- Houses the radio and control board of a drone's cargo release; open at the back.
- Datum: the lid's flat face, z = 0 and forward positive; x right and y up from its middle, seen from the front.
- Lid: 122 × 31 mm, corners R10, M2.5 screws at x ±52.5, y ±11.3. Foam between, 2 mm thick, to be squeezed to 1.3.
- Board: 84 × 25 × 1.6 mm, corners R1, centred at x −6.5, front face at z 13.6; M2 screws at x −43 and 32, y ±9.5. Parts on its front stand 2.5 mm high.
- Front: 2 mm lamp at x −5.4 and 6 mm rubber key at x 9.7, both at y −5.3.
- Top: antenna jack, 6.5 mm hole, at x 42, z 8.6; it carries a 105 mm whip.
- Left end: a lead with its plug already on, neck 9 mm wide, at y 0.5, z 9.1; the neck is moulded to fill a notch from the rim to z 13.6.
- Depth available: 20.6 mm from the lid's face.
- Rain, spray, vibration. 500 a year.

The box needs ledges, bosses and a stiff root for the whip antenna. Milled from 6061 they are all one piece, and 500 a year would hardly repay a casting die. Walls are 2.5 mm, the front 2 mm.

From rim to front it is 19.3 mm deep. The board rests on ledges 12.3 mm below the rim, which leaves 5 mm in front of it for parts 2.5 mm high. The ledges are deep enough for blind M2 threads, so no screw pierces the front.

At the four lid screws, 4 mm pads stand 1.3 mm above the rim. The lid comes down on metal there, so the foam is squeezed to 1.3 mm however hard the screws are pulled.

The lead already has its plug, which no round hole would pass. A 9 mm notch, open to the rim, takes its neck from behind, bedded in silicone sealant to keep the rain out. Black anodising protects the outside.

CAD program (CadQuery, mm):

```python
"""Box body. x runs right and y up, as in the brief; z runs forward from the rim, which lies 1.3 mm in front of the lid's face.

BOX_Z, LEAD_Z, BOX_FRONT, BOX_BACK, BOX_RIM and the names in _Y are places on the whole unit, where y runs backward and z up.
"""

import cadquery as cq

SLOT_R = 2.5
BOX_L, BOX_H, BOX_R, BOX_Z, BOX_FRONT, BOX_BACK, BOX_EDGE = 122, 31, 10, 97.5, -49, -26, 0.7
BOX_WALL = 2.5
BOX_FLOOR = 2
LID_T = 2.4
GASKET_T = 1.3
LID_Y = BOX_BACK - LID_T
BOX_RIM = LID_Y - GASKET_T
BOX_DEEP = BOX_RIM - BOX_FRONT
LID_SCREWS = [(i * 52.5, j * 11.3) for i in (-1, 1) for j in (-1, 1)]
LID_BOSS_R, LID_PAD_D = 3.4, 4  # the lid is screwed down on four pads, which set the gasket's squeeze
LEDGE_R = 2.7  # round the board's screws
MAIN_BOARD_Y = -42
BOARD_SEAT, BOARD_THREAD, LID_THREAD = BOX_RIM - MAIN_BOARD_Y, 4.2, 4.6
MAIN_SCREWS = [(x, z) for x in (-43, 32) for z in (-9.5, 9.5)]
LAMP_X, BUTTON_X, BUTTON_Z, LAMP_D, BUTTON_D = -5.4, 9.7, -5.3, 2, 6.6
LEAD_Y = -37.5
LEAD_Z = 98
LEAD_NECK = 9
ANTENNA_X = 42
ANTENNA_Y = -37
SMA_HOLE = 6.5
PITCH = {2: 0.4, 2.5: 0.45, 3: 0.5, 4: 0.7}
RUNOUT = 2  # pitches drilled beyond a blind thread


def hollow(left, right, lip, inner_r, depth):
    """A cross-shaped hollow: full height from left to right, and up to lip at the ends."""
    wall, end = BOX_H / 2 - BOX_WALL, BOX_L / 2 - BOX_WALL
    middle = (
        cq.Workplane("XY")
        .center((left + right) / 2, 0)
        .rect(right - left, 2 * wall)
        .extrude(depth)
        .edges("|Z")
        .fillet(SLOT_R)
    )
    inner = cq.selectors.BoxSelector((left - 0.1, -lip - 0.1, 0), (right + 0.1, lip + 0.1, depth))
    return (
        cq.Workplane("XY")
        .rect(2 * end, 2 * lip)
        .extrude(depth)
        .edges("|Z")
        .fillet(SLOT_R)
        .union(middle)
        .edges("|Z")
        .edges(inner)
        .fillet(inner_r)
    )


def tapped(points, z, d, depth):
    """Blind threads forward from z at the points, with their drilled run-out."""
    places = cq.Workplane("XY", origin=(0, 0, z)).pushPoints(points)
    thread = places.circle(d / 2).extrude(depth)
    drill = (
        cq.Workplane("XY", origin=(0, 0, z))
        .pushPoints(points)
        .circle((d - PITCH[d]) / 2)
        .extrude(depth + RUNOUT * PITCH[d])
    )
    return thread.union(drill)


def box_room():
    """The hollow of the box, round the bosses of the lid's screws."""
    x, z = LID_SCREWS[-1]
    return hollow(LID_BOSS_R - x, x - LID_BOSS_R, z - LID_BOSS_R, 2.3, BOARD_SEAT)


def box_well():
    """The hollow under the board, between the ledges that carry it."""
    (left, _), (right, edge) = MAIN_SCREWS[0], MAIN_SCREWS[-1]
    return hollow(left + LEDGE_R, right - LEDGE_R, edge - LEDGE_R, LEDGE_R, BOX_DEEP - BOX_FLOOR)


box = (
    cq.Workplane("XY")
    .rect(BOX_L, BOX_H)
    .extrude(BOX_DEEP)
    .edges("|Z")
    .fillet(BOX_R)
    .faces(">Z")
    .chamfer(BOX_EDGE)
    .cut(box_room())
    .cut(box_well())
)

lead = (
    cq.Workplane("XY", origin=(-BOX_L / 2, LEAD_Z - BOX_Z, 0))
    .rect(4 * BOX_WALL, LEAD_NECK)
    .extrude(BOX_RIM - LEAD_Y + LEAD_NECK / 2)
)
lamp = cq.Workplane("XY").center(LAMP_X, BUTTON_Z).circle(LAMP_D / 2).extrude(BOX_DEEP + 1)
button = cq.Workplane("XY").center(BUTTON_X, BUTTON_Z).circle(BUTTON_D / 2).extrude(BOX_DEEP + 1)
antenna = (
    cq.Workplane("XZ", origin=(ANTENNA_X, BOX_H / 2, BOX_RIM - ANTENNA_Y))
    .circle(SMA_HOLE / 2)
    .extrude(BOX_WALL)
)
box = box.cut(lead).cut(lamp).cut(button).cut(antenna)

pads = cq.Workplane("XY").pushPoints(LID_SCREWS).circle(LID_PAD_D / 2).extrude(-GASKET_T)
box = (
    box.union(pads)
    .cut(tapped(LID_SCREWS, -GASKET_T, 2.5, LID_THREAD))
    .cut(tapped(MAIN_SCREWS, BOARD_SEAT, 2, BOARD_THREAD))
)

result = box
```
